Behind each six-port board of a patch panel, a cover protects the solder joints and clamps the board. Datum: centre of the board's rear face; z up from it, in mm.
- Board ends: lugs 10 wide, out to x ±55, with 3.4 holes at x ±51. Under the 1.6 thick board stand M3 threaded posts; the M3 × 8 screws have heads 5.6 wide and 2.4 high.
- Rows of wire blocks on both sides, inner faces at y ±10.5.
- Solder tails up to z 1.2.
- Bracket at z 19.9, with loose wires below it.
- Pushing in a plug presses the board against the cover with 20 N, at worst in the middle.
- Carries a flat label of 68.5 × 18.4, and takes optional cable ties up to 4.5 wide at each end.
- UL 94 V-0; 100,000 a year.

The cover is a beam between two screws 102 mm apart, so its depth matters. A tray 8.4 mm deep with 1.5 mm walls has a second moment of about 300 mm⁴; a flat 1.5 mm strip of the same width has 6. Alone, the tray gives by about 0.6 mm under 20 N at mid-span, and the board shares that load.

It is 20.6 mm wide, which leaves 0.2 mm to each row of blocks, and its flat top takes the label. The hollow clears the solder tails.

At each end the screw seat is 1.5 mm thick, so an 8 mm screw has 4.9 mm left for the thread below the board. Pads 6.6 mm high flank the seat, each with a 5 × 1.8 mm slot. Openings in their inner walls let a tie run from slot to slot over the screw's head.

All hollows draw straight, so ABS V0 is moulded without slides.

The part in CadQuery (millimetres):

```python
"""Rear cover. Lies between the rows, over the solder joints; each end has a screw seat between two slotted pads."""

from math import radians, tan
import cadquery as cq

DRAFT, ROOT_R = 0.6, 0.5
SIDES = (-1, 1)
SCREW_X = 51
SCREW_HOLE = 3.4
COVER_L, COVER_W, COVER_H, COVER_R = 91, 20.6, 8.4, 1
PAD_L, PAD_H, SEAT_W = 10, 6.6, 7.2
COVER_WALL, SEAT_T = 1.5, 1.5
TIE_L, TIE_W, TIE_Y, PAD_X = 5, 1.8, 6.8, (COVER_L + PAD_L) / 2
SCREW_PLACES = [(side * SCREW_X, 0) for side in SIDES]


def ease(depth):
    """How much wider a drafted pocket is at its mouth than at its floor."""
    return 2 * depth * tan(radians(DRAFT))


def tie_ways():
    """Openings in the pads' inner walls: a cable tie runs from slot to slot over the screw's head"""
    return (
        cq.Workplane("XY")
        .rarray(2 * PAD_X, SEAT_W + 2 * COVER_WALL - 2 * ease(PAD_H), 2, 2)
        .rect(TIE_L + ease(PAD_H), 2 * COVER_WALL)
        .extrude(PAD_H - COVER_WALL, taper=DRAFT)
    )


def rounded_block(length, height):
    outline = cq.Sketch().rect(length, COVER_W).vertices().fillet(COVER_R)
    return cq.Workplane("XY").placeSketch(outline).extrude(height, taper=DRAFT)


pad_w = (COVER_W - SEAT_W) / 2
cover = rounded_block(COVER_L, COVER_H).union(rounded_block(COVER_L + 2 * PAD_L, PAD_H))

seats = (
    cq.Workplane("XY", origin=(0, 0, PAD_H))
    .rarray(COVER_L + 2 * PAD_L, 1, 2, 1)
    .rect(2 * PAD_L + ease(PAD_H), SEAT_W)
    .extrude(SEAT_T - PAD_H, taper=DRAFT)
)
cavity = (
    cq.Workplane("XY")
    .rect(COVER_L - 2 * COVER_WALL, COVER_W - 2 * COVER_WALL)
    .extrude(COVER_H - COVER_WALL, taper=DRAFT)
)
roof_z = COVER_H - COVER_WALL
cover = (
    cover.cut(seats)
    .cut(cavity)
    .edges(
        cq.selectors.BoxSelector(
            (-COVER_L / 2, -COVER_W / 2, roof_z - 0.1),
            (COVER_L / 2, COVER_W / 2, roof_z + 0.1),
        )
    )
    .fillet(ROOT_R)
)

pad_pockets = (
    cq.Workplane("XY")
    .rarray(2 * PAD_X - COVER_WALL, SEAT_W + pad_w, 2, 2)
    .rect(PAD_L - COVER_WALL, pad_w - 2 * COVER_WALL)
    .extrude(PAD_H - COVER_WALL, taper=DRAFT)
)
tie_slots = (
    cq.Workplane("XY")
    .rarray(2 * PAD_X, 2 * TIE_Y, 2, 2)
    .rect(TIE_L, TIE_W)
    .extrude(PAD_H)
)
screw_holes = (
    cq.Workplane("XY")
    .pushPoints(SCREW_PLACES)
    .circle(SCREW_HOLE / 2)
    .extrude(PAD_H)
)

result = cover.cut(pad_pockets).cut(tie_ways()).cut(tie_slots).cut(screw_holes)
```
